Each side wheel of the rover hangs from two parallel rocking bars, one above the other. Your part is the upright between the bars and the wheel's bracket.

Everything is measured down from the upper pin.
- Bars: 5 mm pins at 0 and 48 mm. The bars are 18 mm wide and 7 mm thick over their bushes, with ends of 6.5 mm radius. Both come from the same side and tilt 52.5 degrees up and down.
- Bracket: a flat pad at 93.5 mm, with two M3 clearance holes 12 mm apart along the direction of travel and a 4 mm dowel between them, standing 4 mm high.
- Ground: 215 mm.

Worst load is 40 N sideways at the ground, when the tyre is dragged against a kerb. Keep it light, as it rides with the wheel. Forty a year, outdoors.

The bars must sit inside the leg so that each pin is held at both ends, and they need one side open to swing. That makes a channel, milled from 18 x 11 mm 6061 bar and anodised. The slot is 7.4 mm wide, which leaves side walls of 1.8 mm and a back of 1.6 mm. The back clears the bars' ends by 0.9 mm.

Side load bends it most at the lower pin: 40 N x 167 mm = 6,680 N mm. With the pin holes taken out the section has about 190 mm³, so the stress is 35 MPa, an eighth of yield. The thin walls are enough.

The last 11 mm is left solid as a foot. It takes the two M3 threads, 6.5 mm deep, and a 4.5 mm deep hole for the dowel, which locates the bracket. Both pin bores are reamed through both walls in the set-up that squares the bar, so the pins stay parallel.

The model, in build123d:

```python
"""Bogie leg. A channel, open toward the middle of the bogie (+x), with a solid foot."""

from collections import namedtuple
from math import radians, tan
from build123d import *

BAR_GAP = 48
LEG_DROP = 160
CORE = {2.5: 2.05, 3: 2.5, 4: 3.3, 5: 4.2}          # tap drills
THREAD_PITCH = {2.5: 0.45, 3: 0.5, 4: 0.7, 5: 0.8}
LEAD_IN = 0.3
PAD_TOP = 66.5
PAD_SCREW_X = 6
LEG_W, LEG_T, LEG_TOP, LEG_SLOT, LEG_FOOT = 18, 11, 8, 7.4, 11
LEG_L = LEG_DROP - PAD_TOP
Bore = namedtuple("Bore", "kind d at along depth through lead_ins", defaults=[False, 0])   # kind: drill, ream or tap; lead_ins: chamfered ends
Z = (0, 0, 1)
MY = (0, -1, 0)
UP = (Align.CENTER, Align.CENTER, Align.MIN)
SIDES = (-1, 1)
LEG_BORES = [*[Bore("ream", 5, (0, LEG_T / 2, z), MY, LEG_T, True, 2) for z in (0, -BAR_GAP)],
             *[Bore("tap", 3, (s * PAD_SCREW_X, 0, -LEG_L), Z, 6.5) for s in SIDES], Bore("drill", 4.05, (0, 0, -LEG_L), Z, 4.5, lead_ins=1)]


def drilled_depth(bore):
    """How deep the drill goes at its full diameter."""
    return bore.depth if bore.through else bore.depth + {"tap": 3 * THREAD_PITCH.get(bore.d, 0), "ream": 0.6, "drill": 0}[bore.kind]


def drill_size(bore):
    return CORE[bore.d] if bore.kind == "tap" else round(20 * (bore.d - 0.2 * (bore.kind == "ream"))) / 20


def mouths(bore):
    """The chamfered ends of a bore, each as (point, direction into the metal)."""
    at, along = Vector(bore.at), Vector(bore.along)
    return [(tuple(at), tuple(along)), (tuple(at + along * bore.depth), tuple(-along))][:bore.lead_ins]


def drill(bores):
    """Cuts the holes into the part being built; blind ones end in the drill's point."""
    for bore in bores:
        with Locations(Plane(bore.at, z_dir=bore.along)):
            Cylinder(bore.d / 2, bore.depth, align=UP, mode=Mode.SUBTRACT)
            if not bore.through:
                r, deep = drill_size(bore) / 2, drilled_depth(bore)
                Cylinder(r, deep, align=UP, mode=Mode.SUBTRACT)
                with Locations((0, 0, deep)):
                    Cone(r, 0, r / tan(radians(59)), align=UP, mode=Mode.SUBTRACT)
        for at, inward in mouths(bore):
            with Locations(Plane(at, z_dir=inward)):
                Cone(bore.d / 2 + LEAD_IN, bore.d / 2, LEAD_IN, align=UP, mode=Mode.SUBTRACT)


def outline(corners):
    """A face through corners (x, y) or (x, y, radius)."""
    area = sum(a[0] * b[1] - a[1] * b[0] for a, b in zip(corners, [*corners[1:], corners[0]]))
    with BuildSketch() as face:
        Polygon(*[c[:2] for c in corners[::1 if area > 0 else -1]], align=None)
        for x, y, *radius in corners:
            if radius:
                fillet(face.vertices().sort_by_distance((x, y, 0))[0], radius[0])
    return face.sketch


def left_and_right(corners):
    return [*corners, *[(-x, y, *r) for x, y, *r in corners[::-1] if x]]


LEG_SIDE = left_and_right([(LEG_W / 2, -LEG_L), (LEG_W / 2, LEG_TOP)])
LEG_CHANNEL = left_and_right([(LEG_SLOT / 2, LEG_FOOT - LEG_L, 3.2), (LEG_SLOT / 2, LEG_TOP + LEG_W)])

with BuildPart() as leg:
    extrude(Plane.XZ * outline(LEG_SIDE), LEG_T / 2, both=True)
    extrude(Plane.YZ.offset(-LEG_SLOT) * outline(LEG_CHANNEL), LEG_W, mode=Mode.SUBTRACT)
    drill(LEG_BORES)

result = leg.part
```
